Design the bed of a belt conveyor for a dry, dusty workshop, 100 a year: a 120 mm belt slides along its top with up to 30 kg of timber and returns inside it. In mm from the drive drum's axis / up from the bed's underside, it meets 82 × 130 drums at 0/81, shifting 6 each way, and 4,414/81, moving 40 inward with a 138 wide guard whose screws end 52 behind its axis; 32 mm return rollers at 1,305 and 3,100/22, with guards 5 below; M8 ties at 1,305, 2,130, 3,100, 4,070, 4,206 and 4,306/54; M8 bolts of drum plates at 96 and 156/81 and motor plate at 45 and 105/17; and stands at 254 and 4,334, bolted at 213 and 4,293/17 in front, 244, 424, 4,164 and 4,344/17 behind. On each side a take-up block is held by M5 screws at 255/70.5 and 91.5, with room for a spanner before it, and the drum plates' 8 mm guide pins run at 62/63 in front and 62/99 behind. In front, the sloping plate's brackets take M8 bolts at 1,305, 2,130, 3,100 and 4,070/22 and 54, the chain guard's M8 bolt ends at 142/28, and a rating plate is riveted on. Switch box, guide and rail bolt behind, and a cable is tied along the lower edge there; sag, with 50 kg own weight, may reach 5 mm.

One folded channel, open downward, serves as slide, beam and side cover. It is 2.5 mm galvanised sheet, laser-cut and bent twice, which needs no tooling but does need a press brake for folds of 4,292 mm.

- Width 140 mm: 2.5 mm clear at each end of the drums.
- Depth 120 mm: the roller guards end 22 − 16 − 5 = 1 mm above the lower edges, so they stay hidden.
- Sag: the second moment is about 1.46 million mm⁴. Over 4,080 mm, 294 N at the middle gives 1.4 mm and own weight 1.4 mm.
- Drive end: the top starts 28 mm from the drum's axis, 5 mm off the drum, and still clears it by 1.6 mm when the drum shifts in. Slots of 20 × 8.2 mm allow that shift.
- Tail end: everything above 40 mm is cut back to 94 mm from the axis, as the guard's screws reach 40 + 52 = 92 mm. The lower 40 mm stays for the stand's bolt at 4,344 mm.

The model, in CadQuery:

```python
"""Bed. A channel, open downward; its origin lies under the drive drum's axis, level with the webs' edges."""

import math

import cadquery as cq

SIDES = (-1, 1)  # front, rear
CLEAR = {4: 4.5, 5: 5.5, 6: 6.6, 8: 9}
CLOSE = 8.2  # holes and slots that hold a drum at its height
EAR_R = 5
STAND_X = (254, 4334)
HEAD_BOLT_X = -41
GUSSET_BOLT_X = (-10, 170)
BELT_L = 4500
BELT_T = 2
DRUM_D = 82
SPAN = BELT_L - DRUM_D - 2 * BELT_T
BED_W, BED_H, BED_Z, BED_END = 140, 120, 1001, 28
BED_CUT_BACK = 94  # of all above the return run, from the tail drum's axis
DRUM_RISE = 2
BED_T = 2.5
BED_R = 6  # inside its two folds, which run as far as the cut at the tail
WEB_IN = BED_W / 2 - BED_T
BED_TOP = BED_Z + BED_H
AXIS_Z = BED_TOP + DRUM_RISE - DRUM_D / 2
LOW_BOLT_Z = BED_Z + 17
TIE_Z = AXIS_Z - 27
ROLLER_D = 32
ROLLER_Z = AXIS_Z - DRUM_D / 2 - BELT_T - ROLLER_D / 2
RATING_AT = (371, AXIS_Z - 3)
RATING_RIVETS = (96, 51)
RIVET_HOLE = 3.2
PLATE_BOLT_X = (96, 156)
DRIVE_TRAVEL = 6  # each way
PIN_AT = (62, -18)
BLOCK_X = 245
BLOCK_SIZE = (20, 40, 16)
BLOCK_SCREWS = 21
WINDOW = (22, 40, 1.5)  # length, height, corners
TAIL_BOLT_X = (-208, -108)
CHAIN_FALL = 42
MOTOR_BOLT_X = (45, 105)
GUARD_W = 96
GUARD_AT = (118, -5)  # its middle, along and across the chain
GUARD_TAB_REACH = 12
GUARD_TAB_AT = 23
BRACKET_X = (1305, 2130, 3100, 4070)
GUIDE_POST_X = (324, 960)
GUIDE_POST_BOLTS = 20
RAIL_BOLT_X = [1090 + 785 * k for k in range(5)]
HIGH_BOLT_Z = BED_TOP - 21
BOX_AT = (560, BED_Z + 27)
BOX_BOLTS = [(x, y) for x in (-95, 95) for y in (-40, 14)]  # y downward
EARTH_STUD = (-72, -36)
CABLE_TIE_X, CABLE_TIE_Z, CABLE_TIE_HOLE = [895 + 240 * k for k in range(14)], BED_Z + 12, 6

# Places on the webs: x along the bed, z above the floor
HEAD_HOLES = [(x + HEAD_BOLT_X, LOW_BOLT_Z) for x in STAND_X]
GUSSET_HOLES = [(x - end * dx, LOW_BOLT_Z) for end, x in zip(SIDES, STAND_X) for dx in GUSSET_BOLT_X]
PLATE_SLOTS = [(x, AXIS_Z) for x in PLATE_BOLT_X]
BLOCK_HOLES = [(BLOCK_X + BLOCK_SIZE[0] / 2, AXIS_Z + k * BLOCK_SCREWS / 2) for k in SIDES]
TAIL_HOLES = [(SPAN + x, TIE_Z) for x in TAIL_BOLT_X]
MOTOR_HOLES = [(x, LOW_BOLT_Z) for x in MOTOR_BOLT_X]
REAR_HOLES = [(x, z) for row, z in ((BRACKET_X, TIE_Z), (MOTOR_BOLT_X, LOW_BOLT_Z), (BRACKET_X[::2], ROLLER_Z)) for x in row]
BRACKET_HOLES = [(x, z) for z in (TIE_Z, ROLLER_Z) for x in BRACKET_X]
POST_HOLES = [(x + k * GUIDE_POST_BOLTS / 2, HIGH_BOLT_Z) for x in GUIDE_POST_X for k in SIDES]
RAIL_HOLES = [(x, HIGH_BOLT_Z) for x in RAIL_BOLT_X]
RATING_HOLES = [(RATING_AT[0] + i * RATING_RIVETS[0] / 2, RATING_AT[1] + j * RATING_RIVETS[1] / 2) for i in SIDES for j in SIDES]
BOX_HOLES = [(BOX_AT[0] + x, BOX_AT[1] - y) for x, y in BOX_BOLTS]
EARTH_HOLE = (BOX_AT[0] + EARTH_STUD[0], BOX_AT[1] - EARTH_STUD[1])
CABLE_TIE_HOLES = [(x, CABLE_TIE_Z) for x in CABLE_TIE_X]
FALL = math.radians(CHAIN_FALL)
TAB_SPOT = (GUARD_AT[0] + GUARD_TAB_AT, GUARD_AT[1] + GUARD_W / 2 + GUARD_TAB_REACH)  # along and across the chain
GUARD_HOLE = (TAB_SPOT[0] * math.cos(FALL) + TAB_SPOT[1] * math.sin(FALL),
              AXIS_Z - TAB_SPOT[0] * math.sin(FALL) + TAB_SPOT[1] * math.cos(FALL))

FRONT, REAR = SIDES
holes = (((FRONT,), CLEAR[8], HEAD_HOLES + MOTOR_HOLES + BRACKET_HOLES + [GUARD_HOLE]),
         ((REAR,), CLEAR[8], GUSSET_HOLES + REAR_HOLES),
         (SIDES, CLOSE, TAIL_HOLES),
         ((REAR,), CLEAR[6], POST_HOLES + RAIL_HOLES),
         ((REAR,), CABLE_TIE_HOLE, CABLE_TIE_HOLES),
         (SIDES, CLEAR[5], BLOCK_HOLES),
         ((REAR,), CLEAR[5], BOX_HOLES + [EARTH_HOLE]),
         ((FRONT,), RIVET_HOLE, RATING_HOLES))

# The bed's middle plane, drawn on in x and height above the floor
middle = cq.Workplane("XZ", origin=(0, 0, -BED_Z))

length = SPAN - 2 * BED_END
inside = (
    cq.Workplane(origin=(BED_END, 0, 0))
    .box(length, 2 * WEB_IN, BED_H - BED_T, centered=(False, True, False))
    .edges("|X and >Z").fillet(BED_R)
)
bed = (
    cq.Workplane(origin=(BED_END, 0, 0))
    .box(length, BED_W, BED_H, centered=(False, True, False))
    .edges("|X and >Z").fillet(BED_R + BED_T)
    .cut(inside)
)

# room for the tail drum and its nip guard
tail_room = (
    cq.Workplane(origin=(SPAN - BED_CUT_BACK, 0, AXIS_Z - DRUM_D / 2 - BED_Z))
    .box(BED_CUT_BACK, 2 * BED_W, BED_H, centered=(False, True, False))
    .edges("|Y").fillet(EAR_R)
)
bed = bed.cut(tail_room).edges("|Y and (>X or (<X and <Z))").fillet(EAR_R)

for sides, d, places in holes:
    for side in sides:
        bed = bed.cut(middle.pushPoints(places).circle(d / 2).extrude(-side * BED_W))

for side in SIDES:
    plate_slots = middle.pushPoints(PLATE_SLOTS).slot2D(2 * DRIVE_TRAVEL + 8, CLOSE).extrude(-side * BED_W)
    # open toward the drum
    pin_slot = (
        middle.center(PIN_AT[0] / 2 + DRIVE_TRAVEL + 1, AXIS_Z - side * PIN_AT[1])
        .slot2D(PIN_AT[0] + CLOSE, CLOSE)
        .extrude(-side * BED_W)
    )
    # room for the spanner on the take-up spindle
    window = (
        middle.center(BLOCK_X - WINDOW[0] / 2, AXIS_Z)
        .rect(WINDOW[0], WINDOW[1])
        .extrude(-side * BED_W)
        .edges("|Y").fillet(WINDOW[2])
    )
    bed = bed.cut(plate_slots).cut(pin_slot).cut(window)

result = bed
```
